- Job: keeps the levelling screws of a machine's feet from digging into a concrete floor.
- Above it: a steel foot 15 mm thick with two M10 levelling screws, 20 mm either side of an M12 floor anchor. Their flat tips are 8.8 mm across.
- The anchor passes through the pad's place and clamps at most 30 mm in all. The screws lift the foot up to 10 mm off the pad.
- Load: up to 1.6 kN on the two tips while the machine is being levelled. The gap between pad and foot is then shimmed or grouted before the anchor is tightened, so that the tips needn't take its pull.
- Indoors, dry, with some dust.
- 144 a year.

The anchor's 30 mm sets the thickness. The foot takes 15 and the lift 10, which leaves 5, so I use 4 mm steel and keep 1 mm spare.

On bare concrete each 8.8 mm tip would press with 800 N / 61 mm² = 13 MPa. Through 4 mm of steel the load spreads at about 45°, to a circle 16.8 mm across under each tip: 800 N / 222 mm² = 3.6 MPa. The mean over the plate's 2,200 mm² is 0.7 MPa, but so thin a plate doesn't press evenly. One plate serves both tips. It is 60 mm long, so 5.6 mm of steel remains outside each tip, and 40 mm wide, which leaves 13 mm beside the hole. The 14 mm hole passes the anchor with play, since the tips need no exact spot.

It is a flat laser-cut blank with 5 mm corners, tumbled to take off the burr and blackened. Nothing is bent or tapped.

CAD program (CadQuery, mm):

```python
"""Floor pad."""

import cadquery as cq

CLEARANCE = {3: 3.4, 4: 4.5, 5: 5.5, 6: 6.6, 8: 9, 10: 11, 12: 14}
FLOOR_PAD_L = 40
FLOOR_PAD_W = 60
FLOOR_PAD_T = 4

result = (
    cq.Workplane("XY")
    .box(FLOOR_PAD_L, FLOOR_PAD_W, FLOOR_PAD_T, centered=(True, True, False))
    .edges("|Z")
    .fillet(5)
    .faces(">Z")
    .workplane(origin=(0, 0, 0))
    .hole(CLEARANCE[12])
)
```
